- A gripper pulls steel film frames out of a cassette onto a wafer table. This is its moving jaw.
- Heights are from the table's face, distances outward from the frame's edge.
- Frame and tape are 1.3 mm thick, lying at height 0. The fixed lower jaw, 20 mm wide, reaches 6 mm in under them.
- The next frame in the cassette starts 6.1 mm up, its edge in line.
- An upright air cylinder rod stands 13 mm out. With the jaw open, its M4 thread runs from 10.5 down to 4 mm. It pushes down with up to 30 N.
- Open, the jaw clears the frame by 1.2 mm.
- The rod can turn. The lower jaw has an upright face 24 mm out.
- Room: 32 mm wide between the table's stops, and 18 mm high under the gripper's arm.
- Nothing may flake onto wafers. 120 a year.

The jaw has to slip between two stacked frames, yet hold a thread. So it has a thin tongue and a thick heel, milled from one piece of 303 bar. Bare stainless has no coating for the frames to rub off.

Open, the gripping face is 2.5 mm up. The tongue is 2 mm thick, so its top at 4.5 mm stays 1.6 mm under the next frame. The 8 mm heel begins 6 mm outside the frames' edges and takes all 6.5 mm of the rod's thread.

The tongue is weakest where it meets the heel. With the force at the far end of the flat, 30 N x 10 mm / (20 x 2²/6 mm³) = 22.5 MPa, which is low for this steel.

The heel's square back stands 0.5 mm from the lower jaw's upright face, so the jaw can turn only about 3° on its rod. A bevel under the tip, 2 mm long and 1 mm high, leads the frame in.

The part in FreeCAD (millimetres):

```python
"""Upper jaw. y runs outward from the tip, which lies 6 mm inside the frame's edge; z runs up from the gripping face, which is 2.5 mm over the table's face when open."""

import FreeCAD as App
import Part
from FreeCAD import Vector

POST_Y_OFF = 23

# Side profile (y, z), extruded across the width
points = [(0, 1), (2, 0), (29.5, 0), (29.5, 8), (12, 8), (12, 2), (0, 2)]
outline = Part.makePolygon([Vector(-10, y, z) for y, z in points + points[:1]])
part = Part.Face(outline).extrude(Vector(20, 0, 0))

# M4 thread for the cylinder's rod, right through the heel; drawn as a plain 4 mm hole
part = part.cut(Part.makeCylinder(4 / 2, 8, Vector(0, POST_Y_OFF - 4, 0)))

result = part
Part.show(result)
```
